Six of these stand on the back of a vacuum valve's gate, and through them the tongues of a spring plate lift it off its seat. Each fits a round seat in the gate, 10 mm across and 1.5 mm deep. From the gate's back, a guide plate lies between 2 and 10.6 mm when the gate is locked and slides past in 16 mm slots. Each tongue is 1.2 mm thick, has a 5.2 mm eye, must lie just above the guide and pulls with 49 N. The foremost stud also passes through a block with a 10 mm bore, which pushes it sideways with up to 1.2 kN, 6.3 mm above the gate's back. A lever sweeps over the unlocked pack 15.8 mm above the gate's back. The surroundings are high vacuum at 150 °C, and the tongues must come off for service. 3,600 a year.

I turn the stud from 304 bar, the same metal as is usual for the gate, so that it can be welded into its seat and stands the bake. The weld runs in two arcs, and the gaps between them vent the seat: a closed ring would trap gas under the stud, which any pore would then leak into the vacuum.

- **Shank:** 9.9 mm, a close fit in both the 10 mm seat and the block's bore. The side load gives 1,200 × 6.3/(π × 9.9³/32) = 79 MPa at the gate's back.
- **Shoulder:** 10.8 mm above the gate's back, which puts the tongue 0.2 mm above the guide. The shank runs 1.5 mm further down into the seat.
- **Thread:** M5 and 3.9 mm long. It takes the 1.2 mm tongue and a thin 2.5 mm nut with 0.2 mm to spare, and ends 14.7 mm above the gate's back, under the lever. It starts at the shoulder, within the tongue's eye, and centres it. The nut is stainless and self-locking, and would seize on a dry 304 thread, so the thread gets PFPE vacuum grease before the nut goes on; otherwise the tongues may not come off for service.

All six are alike, though only the front one carries the block, so none can be fitted in the wrong place.

CAD program (FreeCAD, mm):

```python
"""Stud. Its thread runs out within the tongue's eye, which it centres.

Heights count from the middle plane of the valve's body, 5.7 above the back of the locked gate.
"""

import FreeCAD as App
import Part
from FreeCAD import Vector

PACK_Z = 0.6  # middle of the ball guide
GUIDE_T = 8.6
GATE_LIFT = 1.9
GATE_BACK = PACK_Z - GUIDE_T / 2 - GATE_LIFT - 0.1
STUD_Z = PACK_Z + GUIDE_T / 2 + 0.2
STUD_THREAD = 3.9
STUD_D, STUD_SINK = 10, 1.5

r, top = STUD_D / 2 - 0.05, STUD_Z + STUD_THREAD
bottom = GATE_BACK - STUD_SINK

body = Part.makeCylinder(r, STUD_Z - bottom, Vector(0, 0, bottom))
thread = Part.makeCylinder(2.5, STUD_THREAD - 0.4, Vector(0, 0, STUD_Z))
tip = Part.makeCone(2.5, 2.1, 0.4, Vector(0, 0, top - 0.4))

result = body.multiFuse([thread, tip]).removeSplitter()
Part.show(result)
```
